When an air piston reaches the end of its stroke, something soft has to catch it. That is this part: eight to a set of two cylinders, 24,000 a year.

It sits in the end of an aluminium cover. Take the cover's inner end as datum. The tightest cover is 15 mm across there and has a seal groove starting 1.9 mm below the datum; an 8 mm rod passes through. The flat piston, 15.6 mm across, must stop 1 mm above the datum. In other covers a 7.6 mm screw head has to pass through the part instead, and a 12 mm washer strikes it.

The worst stop is 0.34 kg at 0.5 m/s for each piston, with 141 N of air force behind it. Air must then reach the piston's face to start it back. The part must stay in place without help, in greased air at 0 to 60 °C.

I mould a ring in polyurethane, which yields and recovers and can be snapped into place. The 8.6 mm hole clears the screw head. The outside is 12.6 mm, which leaves the 15 mm cover a wall round it. The ring is 2 mm thick: 1 mm sunk in the cover, above the seal groove, and 1 mm proud. In the covers that take the screw head it is sunk 1.6 mm and stands 0.4 mm proud.

A barb 0.3 mm high round the foot snaps into an undercut of the cover. Four vents, 1.2 mm wide and 0.5 mm deep, cross the striking face and let air in under a resting piston.

The vented face has about 57 mm². With a modulus near 50 MPa the ring's stiffness is 50 x 57 / 2 = 1,425 N/mm. The energy is 0.043 J, so the peak is 141 + √(141² + 2 x 1,425 x 42.5) ≈ 520 N, at 0.36 mm of travel. That is 9 MPa, to be confirmed by test at 60 °C.

CAD program (CadQuery, mm):

```python
"""Bumper. The piston strikes the face z = 0, and z runs down into the cover: the tightest cover's inner end lies at z = 1."""

import cadquery as cq

BUMPER_D = 12.6
BUMPER_ID = 8.6
BUMPER_L = 2
BARB = 0.3
BARB_LAND = 0.2
BARB_L = BARB + BARB_LAND
VENT_W, VENT_DEPTH, VENTS = 1.2, 0.5, 4  # let air reach the whole piston while it rests on the bumper


def half_section(*points):
    """Half of a round piece's section, from (radius, z) corners."""
    return cq.Workplane("XZ").polyline(points).close()


r, shoulder = BUMPER_D / 2, BUMPER_L - BARB_L
bumper = half_section(
    (BUMPER_ID / 2, 0),
    (r, 0),
    (r, shoulder),
    (r + BARB, shoulder),
    (r + BARB, BUMPER_L - BARB),
    (r, BUMPER_L),
    (BUMPER_ID / 2, BUMPER_L),
).revolve(360, (0, 0, 0), (0, 1, 0))
vents = (
    cq.Workplane("XY")
    .polarArray((BUMPER_D + BUMPER_ID) / 4, 45, 360, VENTS)
    .rect(BUMPER_D - BUMPER_ID, VENT_W)
    .extrude(VENT_DEPTH)
)

result = bumper.cut(vents)
```
